- Closes the inner side of the tip of a robot's right arm, below the flat plate that backs the rest of it.
- Datum: the arm shell's rim, a flat plane 255 from the robot's middle. Heights are from the floor, y to the back.
- The rim runs from y −68 to −24 at height 607, −92 to 18 at 645, −97 to 42 at 690 and −96 to 61 at 750. The tip ends at 603.
- The backing plate ends at 738 and stands 4 inward from the rim.
- The arm swings 60° forward and 20° back past the body, whose side lies 220 from the middle at height 620 and 246.5 from about 705 up.
- A hand may hold the tip with 25 N.
- 150 a year, painted like the arm.

The tip should feel rounded from both sides, but the body widens upward beside it. So the palm bulges most where there is room, about 20.3 inward near height 632, and thins to about 4 at its top, where it meets the backing plate and passes the body's side at 246.5.

Such a double curve at 150 a year suits powder printing; PA12 also takes a knock and can be filled and painted.

A dome cut off at the joint would end in a feather edge that breaks in handling. It therefore ends in an upright rim 1.2 high, which meets the shell's edge with room for glue. Behind its middle the piece is hollow, with 3 mm left at the crown and a land about 7 wide along front and back edges for the bond. The 25 N is small for such a wall.

The model, in CadQuery:

```python
"""Right palm. x runs from the robot's middle to its left, so the arm shell's rim lies at x = -255; z runs up from the floor."""

import math
import cadquery as cq

WALL = 3  # formed and printed shells
BOND = 0.2  # glue line behind a formed shell
RIM_LAND = 1.2  # a printed dome ends in an upright rim, not a feather edge
PALM = [(603, -52, -40, 3), (607, -68, -24, 11), (618, -81, -7, 18), (645, -92, 18, 19), (675, -96, 35, 11), (705, -97, 48, 4.6), (738, -96, 58, 4)]  # inner side of the tip
ARM_X = 255


def through(rows):
    """A smooth curve through the rows, as a function of 0 to 1 along it."""
    steps = [math.hypot(b[0] - a[0], max(abs(q - p) for p, q in zip(a[1:], b[1:]))) for a, b in zip(rows, rows[1:])]
    rates = [[(q - p) / h for p, q in zip(a, b)] for a, b, h in zip(rows, rows[1:], steps)]
    slopes = [*rates, rates[-1]]
    for _ in range(30):  # even curvature across each row
        for k in range(1, len(rates)):
            g, h = steps[k - 1], steps[k]
            slopes[k] = [(h * (3 * p - a) + g * (3 * q - b)) / (2 * (g + h)) for p, q, a, b in zip(rates[k - 1], rates[k], slopes[k - 1], slopes[k + 1])]

    def at(v):
        s, k = v * sum(steps), 0
        while k < len(steps) - 1 and s > steps[k]:
            s, k = s - steps[k], k + 1
        t, h = s / steps[k], steps[k]
        return [(1 + 2 * t) * (1 - t) ** 2 * a + t * (1 - t) ** 2 * h * p + t * t * (3 - 2 * t) * b + t * t * (t - 1) * h * q for a, b, p, q in zip(rows[k], rows[k + 1], slopes[k], slopes[k + 1])]
    return at


palm_row = through(PALM)


def lens(row, u):
    z, front, back, crown = row
    return cq.Vector(ARM_X + crown * math.cos(2 * math.pi * u), (front + back) / 2 + (back - front) / 2 * math.sin(2 * math.pi * u), z)


def palm_skin(u, v):
    z, front, back, crown = palm_row(v)
    return lens((z, front, back, crown - RIM_LAND), u) - cq.Vector(RIM_LAND, 0, 0)


def palm_hollow(u, v):
    return lens([a + b for a, b in zip(palm_row(v), (1, 7, -7, -WALL))], u)


def closed(points):
    return cq.Wire.assembleEdges([cq.Edge.makeSpline(points, periodic=True, parameters=list(range(len(points) + 1)))])


def lofted(skin, around, along, span=(0, 1)):
    """The solid that lies under a skin. Its sections are level."""
    wires = []
    for j in range(along + 1):
        v = span[0] + (span[1] - span[0]) * j / along
        wires.append(closed([skin(i / around, v) for i in range(around)]))
    return cq.Workplane(obj=cq.Solid.makeLoft(wires))


beyond_rim = (
    cq.Workplane("YZ", origin=(ARM_X - BOND / 4 - RIM_LAND, 0, PALM[3][0]))
    .rect(400, 400)
    .extrude(100)
)

tip = lofted(palm_skin, 32, 20).cut(beyond_rim)
tip = tip.faces(">X").wires().toPending().workplane().extrude(RIM_LAND)
tip = tip.cut(lofted(palm_hollow, 32, 12, span=(0.2, 0.75)))

result = tip.mirror("YZ")
```
